Inside a robot vacuum, a drawer for dust and water slides into a bay, with a fan on its left and a pump on its right. This part closes all three from above and keeps the wiring over it clear of the drawer. x runs to the rear and y to the right of the robot's centre, z up from the floor, in mm.

- It lies on the bay's walls at z 71.3. Their outer faces are at y ±58.1.
- The right wall has a gap 10.4 wide, centred at x 47.
- The top cover's ribs come down to z 73.7.
- A round boss of the cover, 5.3 across, passes down at (72, 104).
- It carries a Hall switch, 9 × 7, at (81.5, -39). This must sense a magnet in the drawer's lid whose top is at z 69.
- No load but its own weight and the wires. Assembly is by hand, and 200,000 are needed a year.

Walls below and ribs above leave exactly 2.4 mm, so a flat plate of that thickness is trapped when the cover closes and needs no screws. It is moulded in ABS. Everything on it points up or down, so the mould has no slides.

Two lips, 2.8 mm deep, hang just outside the bay's walls and hold the plate sideways. A tongue 10 mm wide drops into the 10.4 mm gap in the right wall and holds it fore and aft. The outline spreads on both sides behind x 44, over fan and pump.

The boss passes through a 6.4 mm hole, with about 0.5 mm all round. The Hall switch lies in a recess 0.6 mm deep, which places it for gluing. That puts its underside at z 73.1, about 4 mm above the magnet, so the plate needs no opening there.

The model, in CadQuery:

```python
"""Bay roof."""

import cadquery as cq

LEFT, RIGHT = -1, 1
SIDES = (LEFT, RIGHT)


def both(*points):
    """Each point on the left and on the right."""
    return [(x, side * y) for x, y in points for side in SIDES]


DRAFT = 1.0
TOWERS = both((-112.5, 68.5), (28, 74), (38, 143)) + [(72, 104)]
BIN_X = 16
BIN_Y = 56
WING_X = 105
MAGNETS = both((81.5, 41.5))
ROOF_Z = 71.3
ROOF_T = 2.4
PIPE_X = 47
HALL = (-4.5, 4.5, -3.5, 3.5)
HALL_SEAT = 0.6
BIN_HALL = (MAGNETS[0][0], MAGNETS[0][1] + 2.5, ROOF_Z + ROOF_T - HALL_SEAT)


def make_bay_roof():
    """Covers bin, fan and pump."""
    half = [(BIN_X - 6, BIN_Y + 5), (PIPE_X - 3, BIN_Y + 5), (PIPE_X - 3, 134), (PIPE_X + 5, 139), (80, 126), (WING_X, 106), (126, 86), (140, 58)]
    base = cq.Workplane("XY", origin=(0, 0, ROOF_Z))
    roof = (
        base.polyline([(x, -y) for x, y in half] + half[::-1])
        .close()
        .extrude(ROOF_T)
        .edges("|Z")
        .fillet(2)
    )
    roof = roof.cut(base.pushPoints(TOWERS).circle(6.4 / 2).extrude(ROOF_T))

    hall_seat = cq.Workplane("XY", origin=BIN_HALL).rect(HALL[1] - HALL[0] + 2 * 0.15, HALL[3] - HALL[2] + 2 * 0.15).extrude(1)
    roof = roof.cut(hall_seat)

    lips = (
        base.pushPoints(both(((BIN_X + WING_X - 4) / 2, BIN_Y + 3.2)))
        .rect(WING_X - BIN_X - 8, 1.8)
        .extrude(-2.8, taper=DRAFT)
    )
    pipe_lip = base.center(PIPE_X, BIN_Y + 1.85).rect(10, 2.3).extrude(-2.8, taper=DRAFT)
    return roof.union(lips).union(pipe_lip)


result = make_bay_roof()
```
